The underside of the robot's base is open. Close it between the wheels, so that dirt and fingers stay away from the belt drive and wiring. It must come off from below for service.

Measure from the middle of the base, x to the side and y to the back. The skirt is 466 mm wide and 476 mm long outside, and its lower rim is 43 mm above the floor. Four pillars, 12 mm thick with M4 threads, end at the same height at (190, 12), (-190, -12), (-60, 205) and (60, -205). The lowest parts inside hang to 46.5 mm above the floor. Keep 35 mm free underneath.

Each of the four wheels sweeps a circle of 69 mm radius about (±157, ±168). The cover carries only its own weight and the odd knock. One per robot, 100 a year.

With only 3.5 mm between the pillars' ends and the parts above, the cover has to be flat. I laser-cut it from 1.9 mm aluminium 5052-H32 sheet, without bends.

Cutting the four wheel openings out of a rectangle leaves a cross. One arm is 164 mm wide and runs fore and aft; the other is 174 mm wide and runs across. The inner corners have a 75 mm radius, which follows the wheels' sweep and keeps about 6 mm from it at the closest place.

The plate is 465 mm wide and 475 mm long, and laps under the skirt's rim on all four sides without standing out. At a length of 448 mm it would end 12 mm inside the skirt fore and aft: both slots would let dirt in, and the front one also a slim finger, only 28 mm from a pulley of the belt drive. A hand beside a wheel can still reach in over the plate's edge, so the robot must be switched off before anyone reaches underneath.

Four 4.5 mm holes take M4 button screws. Under sheet and heads, nearly 39 mm stays free. The sheet is too large to tumble, so its edges get a 0.3 mm chamfer on both faces for the hands that remove it.

CAD program (FreeCAD, mm):

```python
"""Belly plate."""

import FreeCAD as App
import Part
from FreeCAD import Vector

SHEET_2 = 1.9
EDGE_BREAK = 0.3  # chamfer where a hand meets the cut edge of a sheet too large to tumble
CLEARANCE = {3: 3.4, 4: 4.5, 5: 5.5, 6: 6.6, 8: 9.0}


def corners(x, y):
    return [(x, y), (-x, y), (-x, -y), (x, -y)]


BASE_W = 466
BASE_L = 476
SKIRT_Z = 43
BELLY_PILLARS = [*corners(190, 12)[::2], *corners(60, 205)[1::2]]
WELL_X, WELL_Y, WELL_R = 82, 87, 75  # the belly plate's openings for the wheels

bottom = SKIRT_Z - SHEET_2

# laps under the skirt's rim all round
width, length = BASE_W - 1, BASE_L - 1
plate = Part.makeBox(width, length, SHEET_2, Vector(-width / 2, -length / 2, bottom))

well_w, well_l = BASE_W - 2 * WELL_X, BASE_L - 2 * WELL_Y
well = Part.makeBox(well_w, well_l, SHEET_2, Vector(-well_w / 2, -well_l / 2, bottom))
well = well.makeFillet(WELL_R, [e for e in well.Edges if e.BoundBox.ZLength > SHEET_2 / 2])
plate = plate.cut([well.translated(Vector(x, y, 0)) for x, y in corners(BASE_W / 2, BASE_L / 2)])
plate = plate.removeSplitter()

# all edges of the top and bottom faces
rims = [e for e in plate.Edges if e.BoundBox.ZLength < SHEET_2 / 2]
plate = plate.makeChamfer(EDGE_BREAK, rims)

holes = [Part.makeCylinder(CLEARANCE[4] / 2, SHEET_2, Vector(x, y, bottom)) for x, y in BELLY_PILLARS]
plate = plate.cut(holes)

result = plate
Part.show(result)
```
